Two rails run along an X-ray table and carry its 12 mm plywood top between two leg frames, whose middles are 2204 mm apart. From the rail's underside, the top's lower face lies 18 mm up. Rails are 2276 mm long, and end caps are screwed to both ends. The rail may be 40 mm high and 70 mm wide. An X-ray detector travels 25 mm below. A lying patient of 250 kg puts 1.23 kN on each rail over its middle 1.8 m. Sitting down on one edge at mid-length, the same patient may put 2.45 kN on one rail. Surfaces are wiped with disinfectant daily, and hands and clothes brush along them. The need is 240 rails a year.

The same section over 2.3 m, 240 times a year, makes 546 m: enough for an extrusion die. So groove, bevels and rounded corners come free, and only sawing, end threads and anodising remain. The alloy is 6061-T6.

The section is 70 mm wide and 40 mm high, all that the rail may have, and it has no hollow. A groove 12 mm deep and 12.3 mm high takes the plywood's edge with no screws. The outer top edge is bevelled, 22 x 15 mm. The rail stands 10 mm above the plywood, so its inner top edge is bevelled too, 12 x 7 mm: that leaves a step of only 3 mm beside the patient. Solid metal behind the groove leaves room for two M5 threads in each end. Hands and clothes brush along the outer corners, so the die rounds them to 1 mm.

The second moment of area is about 310,000 mm⁴. A lying patient then causes 28 MPa. The sag is 11 mm with the weight of rail and top, which leaves 14 mm over the detector. Sitting on one edge at mid-length causes 97 MPa, against a yield of some 240, and 27 mm of sag, own weight included. So the detector must be out of the way then. A patient's support should bear 2.5 times its load before it breaks: with a tensile strength of 260 MPa, this rail bears 2.7 times. A load test must confirm it.

A section of 64 x 33 mm, with a hollow under its bevel, would save 5.6 kg a rail, but it has only 135,000 mm⁴. Sitting on one edge would cause about 170 MPa in it, a factor of 1.5, and a lying patient would leave about 1 mm over the detector.

The height beyond 33 mm goes upward and the width beyond 64 mm outward, so plywood and leg frames suit either section. The end caps don't: their designer is asked for caps to this outline, 74 mm wide and 40 mm high, closed where the hollow's plugs would sit.

CAD program (CadQuery, mm):

```python
"""Side rail."""

import cadquery as cq

PITCH = {3: 0.5, 4: 0.7, 5: 0.8, 6: 1, 8: 1.25, 10: 1.5, 12: 1.75, 16: 2}
TABLE_L = 2282
SIDE_RAIL, SIDE_RAIL_Z, RAIL_CHAMFER, RAIL_SLOPE, RAIL_EDGE, RAIL_PORTS = (70, 40), 668, (22, 15), (12, 7), 1, [(42, 7), (42, 25)]  # the slope leads down to the plywood
END_CAP_T = 3
TOP_T, TOP_GROOVE, TOP_Z = 12, 12, 686


def tap(size, depth):
    """Blind threads, drilled three pitches deeper."""
    d = round(size - PITCH[size], 1)
    drilled = depth + 3 * PITCH[size]
    return (
        cq.Workplane("XZ")
        .polyline([(0, 0), (size / 2, 0), (size / 2, -depth), (d / 2, -depth), (d / 2, -drilled), (0, -drilled - 0.3 * d)])
        .close()
        .revolve(360, (0, 0), (0, 1))
    )


TABLE_RAIL_L = TABLE_L - 2 * END_CAP_T


def rail_end(width):
    """From the rail's outer lower edge, inward and up."""
    height = SIDE_RAIL[1]
    return [(0, 0), (width, 0), (width, height - RAIL_SLOPE[1]), (width - RAIL_SLOPE[0], height), (RAIL_CHAMFER[0], height), (0, height - RAIL_CHAMFER[1])]


width, low = SIDE_RAIL[0], TOP_Z - SIDE_RAIL_Z

# every corner is rounded for hands and clothes
rail = (
    cq.Workplane("XY")
    .polyline(rail_end(width))
    .close()
    .extrude(TABLE_RAIL_L / 2, both=True)
    .edges("|Z")
    .fillet(RAIL_EDGE)
)

groove = (
    cq.Workplane("XY")
    .moveTo(width - TOP_GROOVE / 2, low + (TOP_T + 0.3) / 2)
    .rect(TOP_GROOVE, TOP_T + 0.3)
    .extrude(TABLE_RAIL_L / 2, both=True)
)
rail = rail.cut(groove)

for x, y in RAIL_PORTS:
    port = tap(5, 16).translate((x, y, TABLE_RAIL_L / 2))
    rail = rail.cut(port).cut(port.mirror("XY"))

result = rail
```
